- Landing foot for a 50 g toy quadcopter that also hides a body screw. It should be possible to prise it out for repair.
- Datum: the ground, z up.
- Fits a round socket in the belly, 6.16 mm across, with its mouth at z 1.0 and its floor at z 2.35. A 3 mm screw well opens in the middle of that floor.
- The battery door and the socket's rim are the next lowest points, at z 1.0. They must not touch on landing.
- Carries 0.12 N at rest, and its share of a 1 m drop on a hard floor.
- Mustn't slip on a table or mark it.
- 400,000 a year, fitted by hand.

Grip, cushioning and a push fit all call for a soft material, so the foot is moulded in TPE, which runs on an ordinary injection press.

It is 6.4 mm across in a 6.16 mm socket, a squeeze of 0.12 mm all round. The upper side is hollowed out, about 4 mm across and 1.15 mm deep, so the rim can bend inward as it goes in. A small slope at the top of the rim starts it in the socket.

The sole is 1.2 mm thick and stands 1 mm below the socket's mouth, which keeps the battery door off the table. Its lower edge is rounded by 0.4 mm.

The model, in build123d:

```python
"""Foot."""

from build123d import *

FOOT_R = 3.2
BELLY_Z = 2.45


def turned(*profile):
    """A solid about z, from (radius, height) corners."""
    with BuildPart() as solid:
        with BuildSketch(Plane.XZ):
            Polygon(*profile, align=None)
        revolve(axis=Axis.Z)
    return solid.part


with BuildPart() as foot:
    add(turned((0, 0), (FOOT_R, 0), (FOOT_R, BELLY_Z - 0.4), (FOOT_R - 0.25, BELLY_Z - 0.1), (FOOT_R - 1.2, BELLY_Z - 0.1), (FOOT_R - 1.3, 1.2), (0, 1.2)))
    fillet(foot.edges().sort_by(Axis.Z)[0], 0.4)

result = foot.part
```
